- One of the levers that raise and lower a mower's cutting deck, which weighs 80 kg with its engine.
- Datum: the pivot, a fixed 12 mm pin in the frame rail.
- The deck hangs on a second 12 mm pin, 156 behind and 76 below the pivot.
- A pull rod's end, 14 wide with a 10 mm bolt, attaches 5 ahead of and 76 above the pivot.
- Both 12 mm pins run in bought flanged bushes: 14 outside, with 8 of body and a flange 1 thick.
- Between rail and deck lug there are 15. Each side also needs 2 of shims and 0.5 of play besides a flange.
- It swings slowly through 42 degrees.
- Loads at the deck pin: 400 N down when the deck hangs on two opposite levers; 280 N sideways on a 45-degree bank.
- Grass, dust and rain. 800 a year.

The plate is 8 mm thick. That matches the bushes' bodies and, with flanges, shims and play, fills the 15 mm gap. The side load on a bank is the harder one, since it bends the plate across its weak direction. At the pivot it makes 280 × 0.174 = 49 N m. Even if only the 30 mm of the boss beside the bore carried it, the stress would be about 150 MPa, below the yield of S235.

The downward load is light in comparison: 400 N at 174 mm gives about 28 MPa.

A flat plate holds all three points, so I cut it by laser. It is 44 mm wide round the pivot and narrows to 32 at the deck pin and 28 at the rod's bolt. A 25 mm radius joins the two arms behind the pivot.

The two bush seats are reamed to 14 mm after cutting, because a laser edge is too rough for a press fit. The bolt hole stays as cut at 10.2.

The part in build123d (millimetres):

```python
"""Rear crank."""

import math
from build123d import *

ROD_ARM = (-5, 76)
DECK_ARM = (156, -76)
CRANK_T = 8
CRANK_BOSS = 22
CRANK_EYE = 16
PIN_EYE = 14
BUSH = (12, 14, 9, 20, 1)  # bore, outside, length, flange, wall
PIN_HOLE = {10: 10.2, 12: 12.2}


def polar(length, angle):
    return Vector(length * math.cos(math.radians(angle)), length * math.sin(math.radians(angle)))


def tangents(circles):
    """The outward direction, in degrees, of each straight run round circles (u, v, r) that are listed anticlockwise."""
    return [math.degrees(math.atan2(d - b, c - a) - math.acos((r - q) / math.hypot(c - a, d - b))) for (a, b, r), (c, d, q) in zip(circles, circles[1:] + circles[:1])]


def hull(circles, grow=0):
    """The outline of a band drawn round the circles."""
    ways = tangents(circles)
    with BuildSketch() as outline:
        with BuildLine():
            for k, (u, v, r) in enumerate(circles):
                a, b, q = circles[k - 1]
                Line(Vector(a, b) + polar(q + grow, ways[k - 1]), Vector(u, v) + polar(r + grow, ways[k - 1]))
                CenterArc((u, v), r + grow, ways[k - 1], (ways[k] - ways[k - 1]) % 360)
        make_face()
    return outline.sketch


upper = [(0, 0, CRANK_BOSS - 1), (*ROD_ARM, PIN_EYE)]
holes = [(ROD_ARM, PIN_HOLE[10])]

with BuildPart() as crank:
    with BuildSketch(Plane.YZ):
        add(hull(upper))
        add(hull([(0, 0, CRANK_BOSS), (*DECK_ARM, CRANK_EYE)]))
        with Locations((0, 0), DECK_ARM):
            Circle(BUSH[1] / 2, mode=Mode.SUBTRACT)  # H7 for the bushes
        for spot, d in holes:
            with Locations(spot):
                Circle(d / 2, mode=Mode.SUBTRACT)
        fillet(vertices().sort_by_distance((CRANK_BOSS, CRANK_BOSS / 2, 0))[0], 25)
    extrude(amount=CRANK_T)

result = crank.part
```
